A cap closes the filler neck of a small petrol tank on a drone. It is opened by hand at every refuelling, outdoors and in dust.
- Neck: aluminium, 26 mm outside, threaded M20 x 1.5 for nearly 14 mm below its seal seat.
- The seal seat is a recess in the neck's rim, 23.7 mm across and 1.15 mm deep. An O-ring 20 x 1.5 lies in it, and the cap must centre and squeeze it.
- The tank breathes elsewhere, so the cap must be tight, with up to 50 mbar inside.
- It must stand petrol and must not seize in the aluminium thread.
- Low weight matters.
- 40 caps a year.

Acetal suits this job: it stands petrol, runs dry on aluminium without seizing and turns cleanly from bar. At 50 mbar the lid is pushed up with only about 2 N, so sealing and handling set the shape.

The 27 mm head seats flat on the neck's rim, which fixes the O-ring's squeeze at 1.5 - 1.15 = 0.35 mm however hard the cap is turned. A plain 20 mm collar, 0.8 mm high under the head, centres the ring. Below it an 18 mm relief, 3 mm long, gives the threading tool its run-out and keeps the thread off the seal. The thread itself is 6.2 mm long, about four turns.

A 14 mm hollow from below takes out weight. It leaves 2 mm of wall at the relief and 2.5 mm of roof. The head is 7 mm high for the fingers and has a straight knurl all round its rim. A smooth head would miss the need to be worked by hand: squeezing the ring takes roughly 80 N, which with the friction of thread and ring asks for about 0.5 N m, while fingers wet with petrol, pinching at 60 N with a friction of 0.15, give only 0.15 x 60 x 27 = 243 N mm, or 0.24 N m.

The knurl has 85 grooves, 1 mm apart and 0.4 mm deep, with flanks at 45 degrees. To slip, skin in a groove must climb the flank, which raises the friction there from 0.15 to (1 + 0.15) / (1 - 0.15) = 1.35. With only a seventh of the pinch on the flanks, the fingers already give (1.35 + 6 x 0.15) / 7 x 60 x 27 = 521 N mm, or 0.52 N m, and soft fingertips sink into grooves 0.8 mm wide by more than that. The knurl is cut, not rolled, so the head stays 27 mm across. The grooves end at 26.2 mm, outside the 26 mm neck, and leave the seat on its rim whole.

The part in CadQuery (millimetres):

```python
"""Filler cap."""

import cadquery as cq

EDGE = 0.3  # lead-in on turned pieces and bores
FILLER_THREAD = 20

CAP_TIP, CAP_RELIEF, CAP_HEAD, CAP_HOLLOW = -10, (18, -3.8, -0.8), (27, 7), (14, 4.5)  # the head seats on the neck's rim and shuts the tank
KNURL, KNURL_DEPTH = 85, 0.4  # grooves round the head, 1 mm apart; they stay outside the neck's rim
FILLER_CAP = [
    (FILLER_THREAD / 2 - 0.5, CAP_TIP),
    (FILLER_THREAD / 2, CAP_TIP + 0.5),
    (FILLER_THREAD / 2, CAP_RELIEF[1]),
    (CAP_RELIEF[0] / 2, CAP_RELIEF[1]),
    (CAP_RELIEF[0] / 2, CAP_RELIEF[2]),
    (FILLER_THREAD / 2, CAP_RELIEF[2]),
    (FILLER_THREAD / 2, 0),
    (CAP_HEAD[0] / 2 - EDGE, 0),
    (CAP_HEAD[0] / 2, EDGE),
    (CAP_HEAD[0] / 2, CAP_HEAD[1] - EDGE),
    (CAP_HEAD[0] / 2 - EDGE, CAP_HEAD[1]),
    (0, CAP_HEAD[1]),
    (0, CAP_HOLLOW[1]),
    (CAP_HOLLOW[0] / 2, CAP_HOLLOW[1]),
    (CAP_HOLLOW[0] / 2, CAP_TIP + EDGE),
    (CAP_HOLLOW[0] / 2 + EDGE, CAP_TIP),
]

piece = cq.Workplane("XZ").polyline(FILLER_CAP).close().revolve(360, (0, 0, 0), (0, 1, 0))

grooves = (
    cq.Workplane("XY")
    .polarArray(CAP_HEAD[0] / 2, 0, 360, KNURL)
    .polygon(4, 2 * KNURL_DEPTH)  # a square, one corner toward the axis
    .extrude(CAP_HEAD[1])
)

result = piece.cut(grooves)
```
